Two of these carry a bridge over a machine table, one at each end, 120 a year. Sideways distances count from the machine's outer end.

- Below: a 10 mm sole plate, welded on. Four M8 screws come up through it on a 56 mm square, with their middle at 50 mm, and end 2 mm above it.
- In the middle of that square a 32 mm hole brings cables up at one end of the machine, and an air hose at the other.
- Above: the bridge's beam, 100 mm deep, its underside 205 mm over the sole plate. A like hole leads the cables on.
- A moving steel upright with screw heads passes at 157 mm.
- Load: 500 N down, and a tilting moment of 7 N m from the work.
- Cables should not be seen or snagged.

I make the pedestal the cable duct as well. The load is small: 500 N on 2340 mm² is 0.2 MPa. What sets the section is what must fit inside.

A 150 x 100 x 5 tube leaves 140 x 90 mm clear. The four screw ends and the cable hole lie within that, clear of the walls. The 100 mm side matches the beam's depth, so the faces are flush. The beam's lower edges are rounded to 10 mm, so along the 150 mm sides the pedestal's end stands off the beam, by 1.3 mm at the wall's inside and 10 mm at its outside. The weld must fill that groove. The 150 mm side ends 7 mm short of the moving screw heads.

It is S235, sawn square to 205 mm and welded to beam and sole plate. It has no holes of its own, since cables enter and leave through its open ends.

The model, in FreeCAD:

```python
"""Pedestal. x = 0 is the tube's middle, 75 mm from the machine's outer end; z = 0 is the sole plate's top."""

import FreeCAD as App
import Part
from FreeCAD import Vector

TOP = 780
BOARD = 25
UNDER = TOP - BOARD
ARM_TUBE = (30, 50, 2, 4)
RAIL_TOP = UNDER - ARM_TUBE[1]
BEAM_TUBE = (100, 150, 5, 10)
PEDESTAL_TUBE = (150, 100, 5, 10)
BEAM_Z = 995
SOLE = 10
BEAM_UNDER = BEAM_Z - BEAM_TUBE[1] / 2


def rounded_box(w, h, r, start, end):
    box = Part.makeBox(w, h, end - start, Vector(-w / 2, -h / 2, start))
    upright = [e for e in box.Edges if abs(e.Vertexes[0].Z - e.Vertexes[1].Z) > 1e-6]
    return box.makeFillet(r, upright)


def tube(section, start, end):
    w, h, wall, r = section
    return rounded_box(w, h, r, start, end).cut(rounded_box(w - 2 * wall, h - 2 * wall, r - wall, start, end))


result = tube(PEDESTAL_TUBE, 0, BEAM_UNDER - RAIL_TOP - SOLE)
Part.show(result)
```
